- Job: the floor and foot of a portable acetylene lamp's carbide chamber. It closes the chamber gas-tight.
- Heights are from the ground.
- The chamber wall is a cone of 0.8 mm sheet, 122 mm across outside at its foot, leaning inwards by 15°. Its foot sits 1.7 mm up and must be centred by this part.
- In the middle stands a turned fitting with a 30 mm flange, its underside 5 mm up. A 6 mm spigot reaches 2 mm below the flange and centres it.
- Load: 10 kPa of gas from inside. The lamp must not rock under it.
- The lamp must stand on a 20° slope, with its centre of mass up to 127 mm high and 2 mm off centre.
- The storage rack is 140 mm wide.
- Wet, muddy ground and wet lime inside.
- 200 a year, with no press dies.

The part must stay steady while gas pushes its middle down. A flat 1 mm disc held at 60 mm radius would bulge by about 0.2 mm at 10 kPa and rock. So the middle is dished upwards by 4 mm, and the lamp stands on the outer ring. The dish also keeps the centre fitting's spigot 3 mm off the ground.

It is spun from 1 mm C260 brass, which needs only a former. The outside is 125 mm, and the flat ring reaches 59.5 mm radius. That gives a tipping angle of atan(57.5/127) = 24°.

The 4 mm rim has a 2 mm inside corner radius, and the cone's foot centres itself in that corner. The rim then holds the solder around the foot. The flat in the middle is about 33 mm across, enough for the 30 mm flange, and its 6.3 mm hole leaves 0.15 mm all round the spigot for solder.

The model, in OpenSCAD:

```openscad
// Base. Dished against the gas pressure, so that it stands on its outer ring.

$fn = 96;

raw_play = 0.3; // on the diameter of a soldered fit where one side is spun, laser-cut or the bore of a tube
base_d = 125;
base_h = 4;
base_r = 3;
base_t = 1;
dish_h = 4;
dish_d = 34;
stand_d = 110;
dish_r = 10;
stub_d = 6;

bore_r = (stub_d + raw_play) / 2;
slope = atan2(dish_h, (stand_d - dish_d) / 2);
shift = base_t * tan(slope / 2); // keeps the sloping wall base_t thick

// underside from the bore to the rim, then back along the upper side: x, z, corner radius
corners = [
    [bore_r, dish_h, 0],
    [dish_d / 2, dish_h, dish_r],
    [stand_d / 2, 0, dish_r],
    [base_d / 2, 0, base_r],
    [base_d / 2, base_h, 0],
    [base_d / 2 - base_t, base_h, 0],
    [base_d / 2 - base_t, base_t, base_r - base_t],
    [stand_d / 2 + shift, base_t, dish_r - base_t],
    [dish_d / 2 + shift, dish_h + base_t, dish_r + base_t],
    [bore_r, dish_h + base_t, 0],
];

function xz(c) = [c[0], c[1]];
function unit(v) = v / norm(v);

// arc of radius r that rounds corner p between its neighbours a and b
function fillet(a, p, b, r) =
    let (
        u = unit(a - p),
        v = unit(b - p),
        half = acos(u * v) / 2,
        centre = p + unit(u + v) * r / sin(half),
        start = p + u * r / tan(half) - centre,
        from = atan2(start[1], start[0]),
        sweep = sign(cross(v, u)) * (180 - 2 * half),
        steps = ceil(abs(sweep) / 360 * $fn)
    )
    [for (i = [0 : steps])
        let (angle = from + sweep * i / steps)
        centre + r * [cos(angle), sin(angle)]];

module profile() {
    n = len(corners);
    polygon([
        for (i = [0 : n - 1])
            let (
                p = xz(corners[i]),
                r = corners[i][2],
                a = xz(corners[(i + n - 1) % n]),
                b = xz(corners[(i + 1) % n])
            )
            each (r > 0 ? fillet(a, p, b, r) : [p])
    ]);
}

module base() {
    rotate_extrude($fn = 240)
        profile();
}

base();
```
